- Job: hangs a scrap grapple from a material handler's link and lets it swing.
- Datum: the middle of the grapple's lug, on the pin's axis.
- Lug: 149 mm wide, with a hardened bush 68 mm long at each side, about 79.93 mm bore once pressed.
- Link: fork 150 mm wide inside, bored 80 mm. An M16 bolt crosses the axis 145 mm to the rear and must stop the pin turning and sliding.
- Shrouds bored 86 mm stand round both ends, their outer faces 432 mm to the front and 236.5 mm to the rear. They carry no load, and the pin must come out with them in place.
- A cap with an M24 stud, 30 mm long, closes each end.
- Load: 12 t, or 118 kN, with shocks, grit and rain.
- Our lathe takes about 600 mm in length.
- 40 a year.

The pin has to reach 3 mm past both shrouds, which makes it 674.5 mm long. That is more than the lathe takes, so 42CrMo4 bar is sawn and sent out to be turned on a lathe with 1 m between centres. It is then induction-hardened under the lug, ground and hard chromed against grit and rust.

At 79.8 mm it has 0.13 mm of play in the bushes and stands 3.1 mm clear of the shrouds all round. Each side carries 59 kN, which shears it with 12 MPa. Even if the link bore 100 mm from the middle of the bush, 5.9 kN m would bend it with only about 118 MPa.

A 17 mm hole goes right through, 94.5 mm from the rear end, for the link's bolt. It lies 70 mm outside the lug, away from the bushes. Each end is tapped M24, 33 mm deep, so the cap's stud never bottoms. Chamfers of 2 mm help the pin through the bores.

The part in CadQuery (millimetres):

```python
"""Suspension pin. z = 0 is its rear end, 239.5 behind the middle of the lug; z runs to the front."""

import cadquery as cq

T10 = 9.53

M24_D, M24_PITCH, M24_CORE = 24, 3, 21  # tap drill

HANGER_D = 80
HANGER_PLAY = 0.2
HANGER_LOCK_Y, HANGER_LOCK_D = 145, 17  # the M16 cross bolt in the link's collar keeps the pin from turning and sliding
HANGER_FREE = 3  # how far the pin reaches past each shroud, the hood's in front and the ear's behind
HOOD_Y = -405
EAR_Y, EAR_T = 200, T10
HANGER_BOSS_H = 27
HANGER_FROM, HANGER_TO = HOOD_Y - HANGER_BOSS_H - HANGER_FREE, EAR_Y + EAR_T + HANGER_BOSS_H + HANGER_FREE
RETAINER_STUD = 30

HANGER_L = HANGER_TO - HANGER_FROM

thread_depth = RETAINER_STUD + 3
depth = thread_depth + 3 * M24_PITCH

# The metal that drill and tap take out of the rear end
tapped = (
    cq.Workplane("XZ")
    .polyline([
        (0, 0),
        (M24_D / 2, 0),
        (M24_D / 2, thread_depth),
        (M24_CORE / 2, thread_depth),
        (M24_CORE / 2, depth),
        (0, depth + 0.3 * M24_CORE),
    ])
    .close()
    .revolve(360, (0, 0), (0, 1))
)

# A hole through the z axis
lock = (
    cq.Workplane("YZ", origin=(0, 0, HANGER_TO - HANGER_LOCK_Y))
    .circle(HANGER_LOCK_D / 2)
    .extrude(HANGER_D, both=True)
)

result = (
    cq.Workplane("XY")
    .circle((HANGER_D - HANGER_PLAY) / 2)
    .extrude(HANGER_L)
    .faces("<Z or >Z")
    .edges()
    .chamfer(2)
    .cut(tapped)
    .cut(tapped.mirror("XY").translate((0, 0, HANGER_L)))
    .cut(lock)
)
```
